A small gearmotor pans a camera inside a dry housing, and a second one tilts it. Each needs a gear on its shaft to drive the camera's larger gear.

- Mating gear: 48 teeth, module 1, 20° pressure angle, teeth thinned by 0.12. The shafts are 36 apart.
- Its teeth lie from 4.7 to 9.7 in front of the motor's mounting face. At 9.7 a moving bracket begins, which must not be touched.
- Motor shaft: 4 across with a flat 1.5 from its centre, ending 9 from the mounting face.
- Torque at the large gear: 0.8 N m, 1.6 at peak, at 30° a second, both ways.
- Little play, so the picture doesn't jump. Quiet, with hardly any upkeep.
- 24 a year.

Centres of 36 and 48 teeth at module 1 leave 24 teeth here, so the motor turns twice as fast as the camera and gives half the torque: 0.8 N m at peak. At a pitch radius of 12 that is 67 N on a tooth, about 44 MPa at its root, which free-cutting brass bears easily. Brass also runs quietly with a touch of grease.

The face is 4.5 wide, a little less than the mating gear's 5. Set between 4.9 and 9.4, it meshes over its full width and stays 0.3 off the moving bracket. There is no room for a hub with a set screw, so the bore itself is D-shaped, 0.04 over the shaft. The flat carries the torque, and retaining compound takes up the play.

The blank is turned, broached for the flat and hobbed on its bore, so teeth and shaft share one centre. The teeth are thinned by 0.12 for backlash. With the mating gear's 0.12 that makes 0.24 at the pitch circle, or 0.6° of play at the camera, which the motor takes up in 0.02 s at full speed when it turns back.

CAD program (CadQuery, mm):

```python
"""Camera pinion. Its motor side lies at z = 0, which is 4.9 in front of the motor's mounting face; z points away from the motor."""

from math import acos, cos, degrees, pi, radians, sin, sqrt, tan
import cadquery as cq


def polar(r, angle):
    return (r * cos(radians(angle)), r * sin(radians(angle)))


def around(count, first=0.0):
    return [first + k * 360 / count for k in range(count)]


MODULE = 1
PINION_TEETH = 24
BACKLASH = 0.12
PINION_FACE = 4.5
SERVO_SHAFT_D, SERVO_FLAT, PINION_PLAY = 4, 1.5, 0.04  # the gearmotor's D shaft


def flank(teeth, stretch=1.0, backlash=BACKLASH, steps=4):
    """An involute flank from root to tip: height over the pitch circle, and half the tooth's angle. stretch: 1 for a spur gear such as this."""
    pitch_r, pressure = MODULE * teeth * stretch / 2, radians(20)
    base, involute = pitch_r * cos(pressure), lambda a: tan(a) - a
    half = lambda r: (pi * MODULE / 2 - backlash) / (2 * pitch_r) + involute(pressure) - involute(acos(min(base / r, 1)))
    low = max(base - pitch_r, -MODULE)
    heights = [-1.25 * MODULE, *[low + (MODULE - low) * k / steps for k in range(steps + 1)]]
    return [(h, degrees(half(pitch_r + h)) * stretch) for h in heights]


def gear_outline(teeth):
    side = [(MODULE * teeth / 2 + h, a) for h, a in flank(teeth)]
    root_r, root_a = side[0]
    tip_r = side[-1][0]
    outline = cq.Workplane("XY").moveTo(*polar(root_r, -root_a))
    for turn in around(teeth):
        rising = [polar(r, turn - a) for r, a in side]
        falling = [polar(r, turn + a) for r, a in reversed(side)]
        outline = (
            outline.lineTo(*rising[1])
            .threePointArc(rising[3], rising[5])
            .threePointArc(polar(tip_r, turn), falling[0])
            .threePointArc(falling[2], falling[4])
            .lineTo(*falling[5])
            .threePointArc(polar(root_r, turn + 180 / teeth), polar(root_r, turn + 360 / teeth - root_a))
        )
    return outline.close()


def d_outline(d, flat):
    half = sqrt((d / 2) ** 2 - flat**2)
    return cq.Workplane("XY").moveTo(flat, half).threePointArc((-d / 2, 0), (flat, -half)).close()


bore = d_outline(SERVO_SHAFT_D + PINION_PLAY, SERVO_FLAT + PINION_PLAY / 2).extrude(PINION_FACE)

result = gear_outline(PINION_TEETH).extrude(PINION_FACE).cut(bore)
```
